- Job: front end of a round 37 mm gearbox; it locates the output shaft and three gear axles.
- Datum: mounting face z = 0, outward positive, box axis at x = y = 0.
- Bracket: flat against z = 0, with a 12.4 mm hole at (0, 7). Six M3 screws on a 31 mm circle, from 0 degrees, reach 4.1 mm in.
- Shaft bush at (0, 7): 9 mm outside, z -6 to 6; its 12 x 1 mm flange is inside.
- Fixed 3 mm axles at (-8.35, -2.63), (0, -6) and (8.02, -1.92) end at z = -2.55. Their gears end at z = -13.5, -10 and -6.5 and need 0.3 mm of play.
- Spacers end at z = -5, on a 30 mm circle at 30, 150 and 270 degrees, each with an M2 pan-head screw from the front.
- Cover ring: 36.08 mm inside, 37 mm outside, starting behind z = -1.
- Load: 130 N across the bush.
- 10,000 a year, greased.

The first axle needs support up to z = -13.2 while the bush stands 6 mm out in front. Milling that from solid wastes most of a 19 mm blank, so at 10,000 a year I die-cast it in zinc. Then all seats and threads are machined in one set-up, which places the three axle seats within 0.02 mm.

The plate is 5 mm thick under the screws, with a 1 mm flange and a drafted spigot for the ring. A pocket thins the middle to 2.5 mm. From its floor rise three bosses, 4.6 mm at the tip, ending at z = -13.2, -9.7 and -6.2 to give the gears their play.

The axle seats are 3.03 mm, a slip fit, because all three axles enter together. They are blind, so the axles stay in. A 12 mm boss leaves about 1.4 mm of zinc round the bush. The M2 heads sink into counterbores 1.7 mm deep, so the bracket lies flat.

The model, in CadQuery:

```python
"""Front plate."""

from math import acos, atan2, cos, degrees, dist, radians, sin, tan
import cadquery as cq

CLEAR = {2: 2.4, 2.5: 2.9, 3: 3.4, 4: 4.5}
PAN_HEAD = {2: (4, 1.6), 2.5: (5, 2.1), 3: (5.6, 2.4), 4: (8, 3.1)}
LEAD_IN = 0.3  # chamfer of seats, bores and pins that are pressed or slid together
REAM_STOCK, REAM_ROOM = 0.3, 0.5  # a seat is drilled this much smaller and deeper than it is reamed
GEARBOX_D, GEARBOX_L = 37, 24
MOUNT_CIRCLE, SHAFT_OFFSET = 31, 7  # face of a 37 mm gearmotor: six M3
SLEEVE_T = 0.46
FLANGE_T = 1
SLEEVE_PLAY = 0.1
BOSS_D, BOSS_H = 12, 6
FRONT_T, FRONT_WEB, FRONT_POCKET_D, REAR_T = 5, 2.5, 25, 3.5
CAST_DRAFT, CAST_R = 2, 0.4
SPACER_CIRCLE = 30
SPACER_ANGLES = (30, 150, 270)
HEAD_ROOM, HEAD_SINK = 0.4, 0.1  # counterbores
AXLE_D, AXLE_L = 3, 20
AXLE_BOSS_D = 4.6
AXLE_BOSS_DRAFT = 1.5
AXLE_FLOOR = 1.6
AXLE_END_ROOM = 0.5
AXLE_PRESS = 0.01  # the axles' light press in the gearbox's rear plate; here they slip in, and blind seats at both ends shut them in
AXLE_PRESS_D = AXLE_D - AXLE_PRESS
AXLE_SLIP_D = AXLE_D + 0.03
FRONT_BUSH = (6, 9, 12)
PRESS = 0.03
GEAR_END_PLAY, SHAFT_END_PLAY = 0.3, 0.2  # the shaft has its play at each end of the front bush
MODULE = 0.5
MOTOR_TEETH = 10
FIRST_TEETH = 25
PINION_TEETH = 12
MIDDLE_TEETH = 24
OUTPUT_TEETH = 36
WHEEL_B, PINION_B, GEAR_PAD = 3, 3.5, 0.5  # face widths of gear and pinion; height of the rear plate's pad behind the first gear
SECOND_AXLE = (0, -6)
SHAFT_SHOULDER_Z = BOSS_H - FRONT_BUSH[2] - SHAFT_END_PLAY
GEAR_Z = [-GEARBOX_L + REAR_T + GEAR_PAD + k * PINION_B for k in range(3)] + [SHAFT_SHOULDER_Z - WHEEL_B]


def polar(radius, angle):
    return radius * cos(radians(angle)), radius * sin(radians(angle))


def bearing(a, b):
    return degrees(atan2(b[1] - a[1], b[0] - a[0]))


def axle_between(a, teeth_a, b, teeth_b):
    """The axle that meshes with those at a and b, left of the line from a to b; teeth are each stage's sum."""
    to_a, to_b, span = MODULE * teeth_a / 2, MODULE * teeth_b / 2, dist(a, b)
    x, y = polar(to_a, bearing(a, b) + degrees(acos((to_a**2 + span**2 - to_b**2) / (2 * to_a * span))))
    return a[0] + x, a[1] + y


OUTPUT_AT = (0, SHAFT_OFFSET)
AXLES = [axle_between(SECOND_AXLE, PINION_TEETH + MIDDLE_TEETH, (0, 0), MOTOR_TEETH + FIRST_TEETH), SECOND_AXLE,
         axle_between(OUTPUT_AT, PINION_TEETH + OUTPUT_TEETH, SECOND_AXLE, PINION_TEETH + MIDDLE_TEETH)]
MOUNT_HOLES = [polar(MOUNT_CIRCLE / 2, 60 * k) for k in range(6)]
SPACERS = [polar(SPACER_CIRCLE / 2, a) for a in SPACER_ANGLES]


def turned(points):
    """A closed (radius, z) outline, revolved about Z."""
    return cq.Workplane("XZ").polyline(points).close().revolve(360, (0, 0, 0), (0, 1, 0))


def seat_drill(d):
    return round(d - REAM_STOCK, 1)


def seat(d, depth, beyond=0):
    """A reamed hole with a lead-in, going up from z = 0. The drilled hole may go on beyond it, which leaves a step."""
    cutter = turned([(0, 0), (d / 2 + LEAD_IN, 0), (d / 2, LEAD_IN), (d / 2, depth), (0, depth)])
    if beyond:
        cutter = cutter.union(cq.Workplane("XY").circle(seat_drill(d) / 2).extrude(depth + beyond))
    return cutter


def spigot_r(depth):
    """Radius of a plate's spigot, that far into the sleeve."""
    return GEARBOX_D / 2 - SLEEVE_T - SLEEVE_PLAY / 2 - depth * tan(radians(CAST_DRAFT / 2))


def boss_root_r(tip_d, height):
    return tip_d / 2 + height * tan(radians(AXLE_BOSS_DRAFT))


def counterbore(d):
    """Diameter and depth that sink a pan head."""
    return PAN_HEAD[d][0] + HEAD_ROOM, PAN_HEAD[d][1] + HEAD_SINK


def bottomed(floor, d, press=PRESS):
    """Where the chamfered end of a pin or bush stops on the step of its seat, which is d across."""
    return floor - LEAD_IN + (d + press - seat_drill(d)) / 2


FRONT_BOSS_Z = [z + WHEEL_B + PINION_B + GEAR_END_PLAY for z in GEAR_Z[:3]]
AXLE_HOLE_Z = bottomed(AXLE_FLOOR, AXLE_PRESS_D, AXLE_PRESS) + AXLE_L + AXLE_END_ROOM - GEARBOX_L


def front_casting():
    rim_r, lean = GEARBOX_D / 2, tan(radians(CAST_DRAFT))
    part = turned([(0, 0), (rim_r, 0), (rim_r, -FLANGE_T), (spigot_r(0), -FLANGE_T), (spigot_r(FRONT_T - FLANGE_T), 0.4 - FRONT_T),
                   (spigot_r(FRONT_T - FLANGE_T) - 0.4, -FRONT_T), (0, -FRONT_T)])
    pocket = (
        cq.Sketch()
        .circle(FRONT_POCKET_D / 2)
        .push([OUTPUT_AT])
        .circle(BOSS_D / 2 + 0.5, mode="s")
        .reset()
        .clean()
        .vertices(">Y")
        .fillet(1.2)
        .reset()
    )
    part = part.cut(
        cq.Workplane("XY", origin=(0, 0, -FRONT_T)).placeSketch(pocket).extrude(FRONT_T - FRONT_WEB, taper=2 * CAST_DRAFT)
    )
    part = part.union(
        cq.Workplane(obj=cq.Solid.makeCone(BOSS_D / 2, BOSS_D / 2 - BOSS_H * lean / 2, BOSS_H, cq.Vector(*OUTPUT_AT, 0)))
    )
    for at, tip in zip(AXLES, FRONT_BOSS_Z):
        height = -FRONT_WEB - tip
        boss = cq.Solid.makeCone(AXLE_BOSS_D / 2, boss_root_r(AXLE_BOSS_D, height), height, cq.Vector(*at, tip))
        part = part.union(cq.Workplane(obj=boss))
    head_d, head_depth = counterbore(2)
    for at in SPACERS:
        sink = cq.Solid.makeCone(head_d / 2 - head_depth * lean, head_d / 2, head_depth, cq.Vector(*at, -head_depth))
        part = part.cut(cq.Workplane(obj=sink))
    return part.faces("|Z").filter(lambda f: abs(f.Center().z + FRONT_WEB) < 0.01).edges().fillet(CAST_R)


part = front_casting().cut(seat(FRONT_BUSH[1], FRONT_T + BOSS_H).translate((*OUTPUT_AT, -FRONT_T)))
part = (
    part.copyWorkplane(cq.Workplane("XY"))
    .pushPoints(MOUNT_HOLES)
    .hole(3)  # M3
    .pushPoints(SPACERS)
    .hole(CLEAR[2])
)
for at, tip in zip(AXLES, FRONT_BOSS_Z):
    part = part.cut(seat(AXLE_SLIP_D, AXLE_HOLE_Z - tip, REAM_ROOM).translate((*at, tip)))

result = part
```
